- The lower of two coaxial knobs that hang under a microscope stage. It moves the slide sideways, 70 mm in 2.5 turns, and is found by touch while the user looks into the eyepieces.
- Datum: lower face of the upper knob, which is 28 mm in diameter and turns separately. Distances run downward.
- Shaft: 4 mm, ending at 12.5 mm.
- A knurled brass bush, 9.08 mm in diameter, sits on the shaft from 0.5 to 10.5 mm. Its M3 x 6 set screw at 6.5 mm reaches out to 7.5 mm radius; a key must get to it.
- Room: with the stage low and forward, the knob passes over the power switch, whose top is then at 16 mm.
- Normal drag is about 35 N mm, an estimate to be tested. A hard twist is 0.5 N m.
- Ethanol wipes, 5 to 40 °C.
- 4,000 a year.

Height is the tight dimension here: 16 mm between the upper knob and the switch. The knob is 15 mm high and starts 0.5 mm below its neighbour, which leaves 0.5 mm over the switch.

- **Form.** An ABS cup, open at the top and closed below. The open side is hidden under the upper knob, and the closed end covers the shaft.
- **Diameter 24.5 mm.** It is smaller than the 28 mm knob above, so fingers can tell the two apart. 24 flutes, 0.5 mm deep at the rim and 0.7 mm at the closed end, give grip.
- **Walls 2.5 mm** at the rim and the end, with a separate cored hub. A solid knob would sink and take longer to cool.
- **Hub.** About 13.4 mm across, drilled to 9 mm for the bush, because a moulded bore has draft and would grip at one end only.
- **Hard twist.** The set screw also passes through the hub's wall and acts as a key: 500 / 5.6 = 89 N on 3 x 2.2 mm is 14 MPa, which ABS bears.

The part in OpenSCAD (millimetres):

```openscad
// X knob. z = 0 is the open rim, 0.5 mm below the upper knob; z runs down, to the closed end.

$fn = 96;

X_KNOB_Z = [54, 69];
KNOB_WALL = 2.5;

d = 24.5;
height = X_KNOB_Z[1] - X_KNOB_Z[0];
draft = 1;
top = d - height * 2 * tan(draft);
end = height - KNOB_WALL;
edge_r = 1;

bush_d = 9;
bush_ends = [0, 10];
screw = 6;
screw_d = 3.3;

boss_d = bush_d + 4.5;
bore_d = bush_d - 0.3;
bore_draft = 0.5;

// The skirt, the closed end and the boss for the bush, about z.
module body() {
    edge_x = top / 2 + edge_r * tan(draft) - edge_r / cos(draft);
    steps = 24;
    rotate_extrude()
        polygon([
            [0, 0],
            [boss_d / 2 - end * tan(bore_draft), 0],
            [boss_d / 2, end],
            [top / 2 - KNOB_WALL, end],
            [d / 2 - KNOB_WALL, 0],
            [d / 2, 0],
            for (i = [0 : steps])
                let (a = draft + (90 - draft) * i / steps)
                [edge_x + edge_r * cos(a), height - edge_r + edge_r * sin(a)],
            [0, height]
        ]);
}

// Round flutes along a tapered knob, between two [diameter, z]; they open toward the end.
module flutes(start, end, count, width, depth) {
    r = (width * width / 4 + depth * depth) / (2 * depth);
    run = (end[0] - start[0]) / 2;
    rise = end[1] - start[1];
    for (k = [0 : count - 1])
        rotate([0, 0, 360 * (k + 0.5) / count])
            translate([start[0] / 2 + r - depth, 0, start[1]])
                rotate([0, atan2(run, rise), 0])
                    cylinder(r1 = r, r2 = r + 0.2, h = norm([run, rise]) + 1);
}

// A drilled hole along +z, with the cone of the drill's tip.
module drilled(d, depth) {
    rotate_extrude()
        polygon([[0, -0.5], [d / 2, -0.5], [d / 2, depth], [0, depth + 0.3 * d]]);
}

// The holes in a knob for its bush and for the key.
module bush_seat() {
    translate([0, 0, bush_ends[0]])
        drilled(bush_d, bush_ends[1] - bush_ends[0]);
    translate([d / 2, 0, screw])
        rotate([0, -90, 0])
            drilled(screw_d, (d - bush_d) / 2 + 1);
}

difference() {
    body();
    flutes([d, -0.1], [top, height], 24, 1.6, 0.5);
    cylinder(d1 = bore_d, d2 = bore_d - 2 * end * tan(bore_draft), h = end);
    bush_seat();
}
```
